A hand-launched drone lands on its belly, which has a large hatch. One wall stands at the hatch's rear end, between battery bay and camera bay, and 200 are needed a year. Heights are from the wing's reference plane, widths from the centreline.

- Outer shell, inside: 44.3 mm to each side, 72 mm below, crown 29 mm above. The crown is cut away to 25 mm each side, under a screwed-on cover.
- Two 2 mm side frames run past the wall. Their inner faces are 57 mm apart at the reference plane, lean in 3 degrees toward the top, and end 15.5 mm below. The wing roots fill the space outside them.
- The battery tray ends here in a tab 16 × 2 mm, from 22 to 24 mm below.
- Cables cross above the tray. Cooling air must flow back to the camera below it.
- A screw block 8 mm wide is bonded to the front face at the crown.
- Landing load: 44 N upward at the belly.

The side frames and wing roots take the flanks, so the wall is narrow above and full width below. I cut it on the laser from 2 mm plywood, like a frame with a waist: 57 mm between the side frames, then out to the shell from 16 mm below the reference plane.

Two windows do the rest. The upper one, 44 × 38 mm, passes the cables and leaves a strip of almost 6 mm at the crown for the screw block. The lower one, 54 × 32 mm, is the air's way to the camera. Between them sits the tray's slot, with 0.2 mm of play.

The landing load meets the strip under the lower window, which is 9.8 mm deep. As a simple beam it sees 44 × 54 / 4 = 594 N mm on a section modulus of 32 mm³, or 19 MPa, which plywood carries.

The part in build123d (millimetres):

```python
"""Rear bulkhead."""

from math import hypot
from build123d import *

PLY = 2  # frames and trays
LAMINATE = 2
PLAY = 0.2  # of a tab in its slot
BULKHEAD_BOND = 0.18
WALL = 1
THROUGH = 60
LEFT = 1
RIGHT = -1
SIDES = (LEFT, RIGHT)
FUSELAGE = [
    (0, 1.3, 125, 2, -52, -110, 0.3, 0.06),
    (40, 7.9, 113, 2, -52, -111, 0.16, 0.06),
    (80, 14.5, 86, 2, -52, -104, 0.12, 0.06),
    (120, 21.1, 49, 2, -51, -92, 0.2, 0.08),
    (160, 27.7, 28.5, 1, -46, -81, 0.48, 0.18),
    (200, 35.8, 28, 0, -33, -75, 0.54, 0.4),
    (240, 42, 29, -2, -22, -73, 0.55, 0.53),
    (290, 45.5, 30, -3, -14, -73, 0.55, 0.6),
    (350, 46, 30, -3, -13, -73, 0.55, 0.62),
    (400, 44, 28, -6, -15, -72, 0.52, 0.61),
    (440, 40.5, 24, -12, -18, -68, 0.48, 0.57),
    (480, 34, 16, -17, -20, -58, 0.44, 0.48),
    (505, 27.5, 8, -19, -20.5, -48.5, 0.42, 0.42),
    (519, 22.5, 2.5, -19.5, -20.5, -42.5, 0.41, 0.41),
]
HATCH_REAR = 285
BATTERY_TRAY_Y = -22
TAB = 16
FRAME_LOW = -17
DIHEDRAL = 3
ROOT = 32.5
FRAME_X = ROOT - LAMINATE - PLY


def fuselage_row(z):
    """The fuselage's sizes at any z, on fair curves through its rows."""
    steps = [b[0] - a[0] for a, b in zip(FUSELAGE, FUSELAGE[1:])]
    rates = [[(v - u) / h for u, v in zip(a, b)] for a, b, h in zip(FUSELAGE, FUSELAGE[1:], steps)]
    slopes = [rates[0], *([2 * p * q / (p + q) if p * q > 0 else 0 for p, q in zip(a, b)] for a, b in zip(rates, rates[1:])), rates[-1]]
    k = sum(z > row[0] for row in FUSELAGE[1:-1])
    h = steps[k]
    t = (z - FUSELAGE[k][0]) / h
    return [(1 + 2 * t) * (1 - t) ** 2 * a + t * (1 - t) ** 2 * h * p + t * t * (3 - 2 * t) * b + t * t * (t - 1) * h * q
            for a, b, p, q in zip(FUSELAGE[k], FUSELAGE[k + 1], slopes[k], slopes[k + 1])]


def half_section(z, out):
    """Five edges from deck to keel, out from the shell's inner face: two conics, the flat side, two conics."""
    _, half, top, high, low, bottom, deck, keel = fuselage_row(z)
    top -= (WALL - out) * (hypot(1, fuselage_row(z + 1)[2] - top) - 1)  # keeps the shell's thickness where its top slopes
    quarters = []
    for start, end, full, way in ((high, top - WALL, deck, 1), (low, bottom + WALL, keel, -1)):
        wide, flank = half - WALL, (full ** 6 + 0.35 ** 6) ** (1 / 6)
        side, corner = Vector(wide, start, z), Vector(wide, start + flank * (end - start), z)
        knee, crown = Vector(full * wide, end, z), Vector(0, end, z)
        chine = corner + (knee - corner) * (flank / (flank + full))
        n0, n1, n2 = Vector(1, 0, 0), Vector(abs(knee.Y - corner.Y), way * (wide - knee.X), 0).normalized(), Vector(0, way, 0)
        quarters.append([side + n0 * out, corner + (n0 + n1) * (out / (1 + n0.dot(n1))), chine + n1 * out,
                         knee + (n1 + n2) * (out / (1 + n1.dot(n2))), crown + n2 * out])
    a, b = quarters[0][::-1], quarters[1]
    return [Edge.make_bezier(*a[:3]), Edge.make_bezier(*a[2:]), Edge.make_line(a[-1], b[0]), Edge.make_bezier(*b[:3]), Edge.make_bezier(*b[2:])]


def wing_place(side):
    return Rot(0, 0, side * DIHEDRAL)


def inside_section(z):
    edges = [edge.moved(Pos(0, 0, -z)) for edge in half_section(z, -BULKHEAD_BOND)]
    with BuildSketch() as section:
        make_face([*edges, *(edge.mirror(Plane.YZ) for edge in edges)])
    return section.sketch


with BuildPart() as bulkhead:
    with BuildSketch():
        add(inside_section(HATCH_REAR - PLY))
        with Locations(*(wing_place(side) * Pos(side * (FRAME_X + THROUGH / 2 - 0.05), FRAME_LOW + THROUGH / 2 - PLAY) for side in SIDES)):
            Rectangle(THROUGH, THROUGH, mode=Mode.SUBTRACT)  # side frames and wing roots
        with Locations(*((side * (FRAME_X + PLY + THROUGH / 2), FRAME_LOW + THROUGH / 2 + 1) for side in SIDES)):
            Rectangle(THROUGH, THROUGH, mode=Mode.SUBTRACT)
        with Locations((0, 4)):
            RectangleRounded(44, 38, 10, mode=Mode.SUBTRACT)
        with Locations((0, BATTERY_TRAY_Y - PLY / 2)):
            Rectangle(TAB + PLAY, PLY + PLAY, mode=Mode.SUBTRACT)
        with Locations((0, -46)):
            RectangleRounded(54, 32, 12, mode=Mode.SUBTRACT)  # cooling air leaves past the camera
    extrude(amount=PLY)

result = bulkhead.part
```
